Hold a fixed camera at the bow of an underwater vehicle, looking straight ahead. Its housing is hard-anodised aluminium, 94 mm across, and weighs about 1.5 kg in air. Its axis is 166.5 mm above the deck, which is our datum. You may grip it anywhere on a plain length of 36 mm. The deck is plastic on a stainless beam; two 6.6 mm holes go through both, 22 mm apart across the view and centred under the camera. Screw heads bear from below, and 14 mm of M6 thread comes up through the deck. On the inboard side a second camera swings 71 mm from this one's axis; outboard there are 100 mm at the axis's height, but lower down, up to 125 mm above the deck, a thruster's nose comes within 52 mm of the axis, measured across the view. Allow for 30 N in any direction. The housing must not touch steel of the cage, and must come out with one key. 20 a year.

The housing has to be insulated, so the stand itself is acetal, which also spares the anodising. A bore of 94.1 mm with one slit grips it, and a single M5 screw closes the slit.

The screw's ear reaches 68 mm from the axis. Inboard that would leave 3 mm to the moving camera, so it points outboard. Inboard the clamp's plain side, 55 mm from the axis, then leaves 16 mm. The ear's underside, 150 mm above the deck, passes 25 mm over the thruster's nose.

The leg is 38 mm wide and 20 mm thick, well within the plain length. A push of 30 N along the view, 166.5 mm up, gives 5 N m. At the foot, less two M6 holes, that is 2 MPa, and the camera moves about 0.6 mm. The foot's threads are 17 mm deep for the 14 mm of screw.

One outline through 20 mm of plate is milled flat; only the screw holes need other set-ups. Inner corners have 6 mm fillets.

CAD program (build123d, mm):

```python
"""Camera stand. The origin is on the bore's axis, midway through the plate; y points up, with the deck at y = -166.5, and x points outboard."""

import math
from build123d import *

SIDES = (1, -1)
COARSE = {3: 0.5, 4: 0.7, 5: 0.8, 6: 1, 8: 1.25, 10: 1.5}
CLEAR = {3: 3.4, 4: 4.5, 5: 5.5, 6: 6.6, 8: 9}
DOWN = (0, 0, -1)
LOWER_Z = 82
BAR_T = 5
DECK_T = 8
DECK_Z = LOWER_Z + BAR_T / 2
DECK_TOP = DECK_Z + DECK_T
SLIT, EAR, JAWS, CLAMP_FILLET = 5, 13, (9, 14), 6
CAMERA_CLAMP = (94.1, 8, 38, 22, 20)
ROUND_CAMERA_AT = (-72, -364, 259)


def point(place, *at):
    return (place * Pos(*at)).position


def way(place, *along):
    return point(place, *along) - place.position


def hole(at, along, d, depth, **more):
    return dict(at=tuple(at), along=tuple(along), d=d, depth=depth, **more)


def tapped(at, along, size, length, pitch=None, depth=None):
    pitch = pitch or COARSE[size]
    steps = 20 if size - pitch < 13 else 4  # drills to the mm
    return hole(at, along, round((size - pitch) * steps) / steps, depth or length + 2 * pitch + 0.5, tap=size, tap_depth=length, pitch=pitch)


def drilled(holes):
    """What drills, taps and countersinks take away; a thread stands at its major diameter."""
    cutters = []
    for h in holes:
        r, depth = h.get("ream", h["d"]) / 2, h["depth"]
        rim = [(r, -0.01)]
        if "tap" in h:
            rim = [(h["tap"] / 2, -0.01), (h["tap"] / 2, h["tap_depth"]), (r, h["tap_depth"])]
        if "countersink" in h:
            rim = [(h["countersink"] / 2 + 0.01, -0.01), (r, h["countersink"] / 2 - r)]
        tip = r / math.tan(math.radians(h.get("angle", 118) / 2))
        with BuildPart() as cutter:
            with BuildSketch(Plane.XZ):
                Polygon((0, -0.01), *rim, (r, depth), (0, depth + round(tip, 6)), align=None)
            revolve(axis=Axis.Z)
        cutters.append(Location(Plane(h["at"], z_dir=h["along"])) * cutter.part)
    return cutters


def clamp_outline(clamp, leg, ears=(1,)):
    bore, wall, width = clamp[:3]
    reach = bore / 2 + wall + EAR
    with BuildSketch() as plan:
        Circle(bore / 2 + wall)
        Rectangle(width, leg, align=(Align.CENTER, Align.MAX))
        with Locations(*[(s * reach / 2, (JAWS[0] - JAWS[1]) / 2) for s in ears]):
            Rectangle(reach, sum(JAWS) + SLIT)
        fillet(plan.vertices().filter_by(lambda v: v.Y > -leg + 0.01 and (-width if len(ears) == 1 else 0.01 - reach) < v.X < reach - 0.01), CLAMP_FILLET)
    return plan.sketch


def clamp_screw(clamp, side=1, row=0):
    return Pos(side * (clamp[0] / 2 + clamp[1] + EAR / 2), SLIT / 2 + JAWS[0], row) * Rot(-90, 0, 0)


def jaw_holes(screw):
    """Through the upper jaw, and tapped in the lower one."""
    return [hole(screw.position, (0, -1, 0), CLEAR[5], JAWS[0] + 1), tapped(point(screw, 0, 0, -JAWS[0] - SLIT), (0, -1, 0), 5, JAWS[1] + 2, depth=JAWS[1] + 3.5)]


def foot_holes(clamp, foot, rows, size=6):
    return [tapped(point(foot, s * clamp[3] / 2, row, 0), way(foot, *DOWN), size, 17) for row in rows for s in SIDES]


def clamp_holes(clamp, foot):
    return jaw_holes(clamp_screw(clamp)) + foot_holes(clamp, foot, (0,))


def square_foot(leg):
    return Pos(0, -leg, 0) * Rot(90, 0, 0)


def slit_clamp(clamp, leg, foot=None):
    with BuildPart() as piece:
        extrude(clamp_outline(clamp, leg), clamp[4] / 2, both=True)
        Cylinder(clamp[0] / 2, clamp[4], mode=Mode.SUBTRACT)
        chamfer(piece.edges().filter_by(GeomType.CIRCLE).filter_by(lambda e: abs(e.radius - clamp[0] / 2) < 0.01), 0.5)
        Box(2 * clamp[0], SLIT, clamp[4], align=(Align.MIN, Align.CENTER, Align.CENTER), mode=Mode.SUBTRACT)
        if foot:
            split(bisect_by=Plane(foot), keep=Keep.BOTTOM)
        add(drilled(clamp_holes(clamp, foot or square_foot(leg))), mode=Mode.SUBTRACT)
    return piece.part


ROUND_CAMERA_STAND = (CAMERA_CLAMP, ROUND_CAMERA_AT[2] - DECK_TOP)

result = slit_clamp(*ROUND_CAMERA_STAND)
```
